One feed rail stands on edge, 10 mm thick, and needs a foot to fix it to a vibrating plate. The datum is the middle of that plate's screw pattern, with x along the rail. The plate has M3 threads at x = ±32.5, y = ±10.5 mm, usable for 5.5 mm, and two 3 mm dowels, 2 mm high, at x = −38 and 25 on the centre line; it ends at x = −47 and 49. The rail's lower edge lies 6 mm above the plate and has M4 threads at x = ±50, y = 1. Rail and covers weigh 0.37 kg and shake at 12 g. Added mass slows the feed, so the foot should stay under 0.1 kg. Each year 40 are made, for a dry hall.

Inertia loads the joint with 0.37 × 12 × 9.8 = 44 N, which is little for two M4 screws. Mass matters more. A plate of 116 × 34 × 6 mm in aluminium 6061-T6 weighs 0.06 kg; in steel it would be 0.19 kg, over the limit.

The rail's screws come up from below, 100 mm apart. They lie partly over the ends of the vibrating plate, so their heads are countersunk flush. The rail is therefore screwed to its foot first, and the two go on together.

Four 3.4 mm holes take M3 × 10 screws from above, beside the rail, which enter the plate by 4 mm. The head of the cover screw at x = −38 reaches 1.5 mm over the head of the M3 screw at x = −32.5, y = −10.5, so the covers are screwed on last, and that cover screw comes out before the rail is taken off. Underneath, a 3.04 mm hole and a 5 mm long slot, both 2.5 mm deep, fit over the dowels and bring the rail back to its place.

The outline is laser-cut; the holes are drilled and the dowel seats milled. Polishing suits the stainless rail above it.

The model, in FreeCAD:

```python
"""Rail foot C. Its underside is z = 0; x = 0 is the middle of the rail's length, and the brief's datum lies at x = 19."""

import FreeCAD as App
import Part
from FreeCAD import Vector

CLEARANCE = {3: 3.4, 4: 4.5, 5: 5.5, 6: 6.6, 8: 9}
COUNTERSINK = {4: 8.96, 6: 13.44}  # ISO 10642 head
TOP_X = 3  # middle of the top plate's rail screws
COVER_T = 2
RAIL_CORNER = 0.5  # chamfer on the upright edges
RAIL_PIN_HOLE, RAIL_PIN_SLOT, RAIL_PIN_DEPTH = 3.04, 5, 2.5  # a hole and a slot, milled in the foot's underside
RAIL_FOOT = (116, 34, 6)  # the plate under it
BLADE_SCREW = (4, 12)
BLADE_PITCH = 100

rail_xs = (-32.5, -25.5, 32.5)  # screw rows, from their middle
rail_y = 10.5
rail_pin_xs = (-35, 28)
FOOT_SCREW = (3, 10)  # holds the foot of a rail that stands on edge

over = 19  # x of the middle of the top plate's screws
rows = (0, -1)  # which of the top plate's screw rows it uses

pin_xs = [over + x - TOP_X for x in rail_pin_xs]


def pair(pitch):
    return (-pitch / 2, pitch / 2)


blade_holes = [(over + x, COVER_T / 2) for x in pair(BLADE_PITCH)]
mount_holes = [(over + rail_xs[k], y) for k in rows for y in pair(2 * rail_y)]


def through_hole(x, y, diameter):
    return Part.makeCylinder(diameter / 2, RAIL_FOOT[2] + 2, Vector(x, y, -1))


def dowel_seats():
    """A hole and a slot for the top plate's dowels."""
    radius = RAIL_PIN_HOLE / 2
    hole = Part.makeCylinder(radius, RAIL_PIN_DEPTH, Vector(pin_xs[0], 0, 0))

    x0 = pin_xs[1] - RAIL_PIN_SLOT / 2 + radius
    x1 = pin_xs[1] + RAIL_PIN_SLOT / 2 - radius
    outline = Part.Wire([
        Part.LineSegment(Vector(x0, -radius, 0), Vector(x1, -radius, 0)).toShape(),
        Part.Arc(Vector(x1, -radius, 0), Vector(x1 + radius, 0, 0), Vector(x1, radius, 0)).toShape(),
        Part.LineSegment(Vector(x1, radius, 0), Vector(x0, radius, 0)).toShape(),
        Part.Arc(Vector(x0, radius, 0), Vector(x0 - radius, 0, 0), Vector(x0, -radius, 0)).toShape(),
    ])
    slot = Part.Face(outline).extrude(Vector(0, 0, RAIL_PIN_DEPTH))
    return [hole, slot]


length, width, thickness = RAIL_FOOT
foot = Part.makeBox(length, width, thickness, Vector(over - length / 2, -width / 2, 0))
upright = [e for e in foot.Edges if abs(e.BoundBox.ZLength - thickness) < 0.01]
foot = foot.makeChamfer(RAIL_CORNER, upright)

for x, y in mount_holes:
    foot = foot.cut(through_hole(x, y, CLEARANCE[FOOT_SCREW[0]]))

head_radius = COUNTERSINK[BLADE_SCREW[0]] / 2
for x, y in blade_holes:
    # a 90 degree countersink, open at the underside
    foot = foot.cut(Part.makeCone(head_radius, 0, head_radius, Vector(x, y, 0)))
    foot = foot.cut(through_hole(x, y, CLEARANCE[BLADE_SCREW[0]]))

for seat in dowel_seats():
    foot = foot.cut(seat)

result = foot
Part.show(result)
```
